We need a seal between a vacuum ejector and the floor of its tray. The suction duct crosses this joint at 0.6 bar below room pressure, and a leak here would cost grip on the carton.

The ejector's underside is 110 × 24 mm with 3 mm corners. From its centre, the Ø10 duct is at (-20, 0), and two M3 screws pass at (48, -7.5) and (-48, 7.5). With the ejector at its proper height, 0.85 mm remains between the faces. The air may carry a little oil from the lubricator. The ejector is removed only for repair. Quantity: 300 a year.

Oily air rules out natural rubber; NBR stands it and is sold as sheet. A 1 mm sheet in the 0.85 mm gap is squeezed by 15 %.

I give it the ejector's whole outline, 110 × 24 mm with 3 mm corners, and not just a ring round the duct. That supports the ejector level between its two diagonal screws, which also hold the seal in place. Turned end for end it would still fit the screws but cover the duct, so the fitter must check that the holes line up. Either side of the Ø10 duct hole 7 mm of rubber remains. The screw holes are Ø3.4. A flat shape like this is stamped out with a steel-rule die, which is cheap enough for 300 pieces.

CAD program (CadQuery, mm):

```python
"""Ejector gasket."""

import cadquery as cq

CLEAR = {3: 3.4, 4: 4.5, 5: 5.5, 6: 6.6, 8: 9, 10: 11, 12: 13.5}
GASKET_T = 1
EJECTOR = (110, 24, 21)
EJECTOR_SCREWS = (48, 7.5)
FILTER_X = -20
DUCT_D = 10

EJECTOR_FEET = [(s * EJECTOR_SCREWS[0], -s * EJECTOR_SCREWS[1]) for s in (-1, 1)]

result = (
    cq.Workplane("XY")
    .box(*EJECTOR[:2], GASKET_T, centered=(True, True, False))
    .edges("|Z")
    .fillet(3)
    .faces(">Z")
    .workplane(origin=(0, 0, 0))
    .pushPoints(EJECTOR_FEET)
    .hole(CLEAR[3])
    .pushPoints([(FILTER_X, 0)])
    .hole(DUCT_D)
)
```
